We need the side wall for the discharge end of a chip conveyor's oil-tight box, 300 a year. Take the lower back corner as datum.

- Back edge: vertical, 262.9 high, butt welded to the next wall plate, which is 3 thick.
- Upper edge: carries a welded flange under the bed. From the top of the back edge it falls away on a 503.9 radius through 27 degrees, runs 4 straight, turns down on a 97.5 radius through 81.5 degrees, then leans back 18.5 degrees from vertical to datum level, 251 ahead.
- Lower edge: level, welded to a hatch frame.
- Head shaft: 25.4 across, 188.1 ahead and 119.3 up. Its bearing and seal sit on a 132 x 72 pad, welded outside, with a 29 throat.

The bearing passes on up to 3.4 kN parallel to the wall, and its middle lies 28 outside the wall's outer face. There is oil inside and coolant splash outside.

The wall has to carry the bearing's load and the bending from its overhang, hold oil, and give the flange a true edge to be welded to.

I make it a flat plate of S235, 3 thick like its neighbour, so that the butt seam joins equal edges. Spread over the pad's 132 length, 3.4 kN gives only 3400 / (132 x 3) = 8.6 MPa in the wall's plane. Bending counts for far more: the load acts 28 + 1.5 = 29.5 from the middle of the plate, which makes 3400 x 29.5 = 100 300 N mm. With the pad taken as a stiff disc of the same area, 55 in radius, the plate round it sees at most 3 x 100 300 / (pi x 55 x 3²) = 193 MPa, against a yield of 235. So 3 holds, but strength does set the thickness: by the same sum, 2.5 would come to 276 MPa.

Laser cutting suits it. The compound upper edge, two arcs and two straights, costs no more to cut than a straight line, and it comes out accurate enough to set the flange by. No bends are needed.

The shaft's opening is 32 across. That stands back 1.5 all round from the pad's 29 throat, so the pad alone sets the clearance to the shaft, and the wall needn't be machined. The pad covers the opening, and its weld makes the joint tight. Paint goes on after welding, with the whole body.

The part in build123d (millimetres):

```python
"""Head side, drawn in the conveyor's side view: x runs ahead from its tail edge, y up from the floor.
The lower back corner lies at (1636.05, 1016), and the middle of the thickness on z = 0."""

from math import copysign, cos, degrees, dist, radians, sin
from build123d import *

BED_T = 2.5
GASKET_T = 1.6
INFEED_Z, CROWN_Z, LIP_Z = 140, 1283, 978
TAIL_WALL_X, INFEED_L = 25, 394
INCLINE, DROOP, UNDERCUT = 60, 27, 18.5  # degrees: the rise, the fall past the crown, the lip's lean
LOWER_R, UPPER_R, NOSE_R = 457, 508, 101.6
NOSE_FLAT = 4  # between the two rolled radii
WALL = 3
CHIN_Z = 1016
SIDE_HOLE = 32


class Route:
    """A line of straights and arcs in the side view. A leg is a length, or (radius, degrees turned to the left)."""

    def __init__(self, *legs, start=(0, 0, 0)):
        self.start, self.legs, self.marks = start, legs, [0]
        for leg in legs:
            self.marks.append(self.marks[-1] + (leg[0] * radians(abs(leg[1])) if isinstance(leg, tuple) else leg))
        self.length = self.marks[-1]

    def pose(self, s, rise=0):
        """x, z and heading at s along the line, rise to its left."""
        x, z, heading = self.start
        a = radians(heading)
        for leg, s0, s1 in zip(self.legs, self.marks, self.marks[1:]):
            run = min(s, s1) - s0
            if run <= 0:
                break
            if isinstance(leg, tuple):
                r = copysign(leg[0], leg[1])
                x, z, a = x + r * (sin(a + run / r) - sin(a)), z - r * (cos(a + run / r) - cos(a)), a + run / r
            else:
                x, z = x + run * cos(a), z + run * sin(a)
        return x - rise * sin(a), z + rise * cos(a), degrees(a)

    def point(self, s, rise=0):
        return self.pose(s, rise)[:2]

    def seat(self, s, y=0, rise=0):
        """A place on the line: x along it, z to its left."""
        x, z, heading = self.pose(s, rise)
        return Pos(x, y, z) * Rot(0, -heading, 0)

    def spans(self, s0, s1):
        return [(leg, max(a, s0), min(b, s1)) for leg, a, b in zip(self.legs, self.marks, self.marks[1:]) if min(b, s1) - max(a, s0) > 1e-6]

    def stretch(self, s0, s1):
        """The part from s0 to s1, starting at the origin along x."""
        return Route(*[(leg[0], copysign(degrees((b - a) / leg[0]), leg[1])) if isinstance(leg, tuple) else b - a for leg, a, b in self.spans(s0, s1)])

    def edges(self, s0, s1, rise):
        return [Edge.make_three_point_arc(*(self.point(s, rise) for s in (a, (a + b) / 2, b))) if isinstance(leg, tuple)
                else Edge.make_line(self.point(a, rise), self.point(b, rise)) for leg, a, b in self.spans(s0, s1)]

    def band(self, low, high):
        """The section of a sheet that follows the line between two rises."""
        ends = [Edge.make_line(self.point(s, low), self.point(s, high)) for s in (0, self.length)]
        return Face(Wire(self.edges(0, self.length, low) + self.edges(0, self.length, high) + ends))

    def pins(self, first, pitch, count):
        """Where the pins of a chain lie on a closed line, each one pitch from the last."""
        found = [first]
        for _ in range(count):
            last, s = self.point(found[-1] % self.length), found[-1] + pitch
            for _ in range(6):
                s += pitch - dist(last, self.point(s % self.length))
            found.append(s)
        return found


SLOPE = radians(INCLINE)
INCLINE_L = (CROWN_Z - INFEED_Z - (LOWER_R + UPPER_R) * (1 - cos(SLOPE))) / sin(SLOPE)
TO_NOSE = Route(TAIL_WALL_X + INFEED_L, (LOWER_R, INCLINE), INCLINE_L, (UPPER_R, -INCLINE - DROOP), NOSE_FLAT,
                (NOSE_R, DROOP - 90 - UNDERCUT), start=(0, INFEED_Z, 0))
BED = Route(*TO_NOSE.legs, (TO_NOSE.point(TO_NOSE.length)[1] - LIP_Z) / cos(radians(UNDERCUT)), start=TO_NOSE.start)
_, CURVE_S, INCLINE_S, NECK_S, _, NOSE_S, FACE_S, LIP_S = BED.marks
CROWN_S = NECK_S + UPPER_R * SLOPE
CROWN_X = BED.point(CROWN_S)[0]
HEAD_X, HEAD_Z = BED.point(NOSE_S, -NOSE_R)
RIM = -BED_T - GASKET_T  # rise of the flanges' top face
CHIN_S = LIP_S - (CHIN_Z - BED.point(LIP_S, RIM)[1]) / cos(radians(UNDERCUT))


def side_outline(s0, s1, *corners):
    """A side plate: the rim from s0 to s1, and back through the corners."""
    with BuildSketch() as outline:
        with BuildLine():
            add(BED.edges(s0, s1, RIM))
            Polyline(BED.point(s1, RIM), *corners, BED.point(s0, RIM))
        make_face()
    return outline.sketch


with BuildPart() as side:
    with BuildSketch():
        add(side_outline(CROWN_S, CHIN_S, (CROWN_X, CHIN_Z)))
        with Locations((HEAD_X, HEAD_Z)):
            Circle(SIDE_HOLE / 2, mode=Mode.SUBTRACT)
    extrude(amount=WALL / 2, both=True)

result = side.part
```
